- Takes the bolts of a beam splice from inside a closed box girder, where no spanner reaches.
- Datum: the girder's end and its mid-height.
- Six M16 bolts, at 75 and 130 from the end, at heights -120, 0 and 120.
- Each bolt is 40 long under its head and passes a 3 washer, a 12 splice plate and the girder's 6 wall first.
- It lies flat on that wall. The girder is 308 high inside, with corner radii of 9, and 38 wide inside.
- Each bolt is tightened to about 80 kN and sees about 5 kN across.
- Twelve a year; dry indoor use.

The bolt has 40 - 3 - 12 - 6 = 19 mm left, so a 20 mm plate uses all of it: about 1.2 diameters of thread. The 80 kN preload then shears the threads at roughly 110 MPa, which S355 bears.

One plate for all six bolts keeps their pitch and cannot turn while they are tightened. It is laser-cut, then drilled and tapped.

The flat between the girder's corner radii is 290 mm high; the plate takes 280 and has 10 mm corners. It is 155 long and stops 6 mm short of the girder's end, which leaves a land for the weld. Friction under the preload carries the 5 kN, so the threads are not loaded sideways.

CAD program (FreeCAD, mm):

```python
"""Nut plate. Welded into a girder's mouth; it takes the splice bolts."""

import FreeCAD as App
import Part
from FreeCAD import Vector

SPLICE_COLUMNS = (75, 130)
SPLICE_ROWS = (-120, 0, 120)
NUT_PLATE = (155, 280, 20)
WELD_LAND = 6


def through(shape, points, d, thickness):
    holes = [Part.makeCylinder(d / 2, thickness, Vector(x, y, -thickness / 2)) for x, y in points]
    return shape.cut(holes)


def plate(x, y, thickness, radius):
    """A plate centred on the XY plane, its upright edges rounded by radius."""
    box = Part.makeBox(x[1] - x[0], y[1] - y[0], thickness, Vector(x[0], y[0], -thickness / 2))
    upright = [e for e in box.Edges if abs(e.CenterOfMass.z) < 1e-6]
    return box.makeFillet(radius, upright)


length, height, thickness = NUT_PLATE
part = plate((-length - WELD_LAND, -WELD_LAND), (-height / 2, height / 2), thickness, 10)
part = through(part, [(-c, z) for c in SPLICE_COLUMNS for z in SPLICE_ROWS], 16, thickness)

result = part
Part.show(result)
```
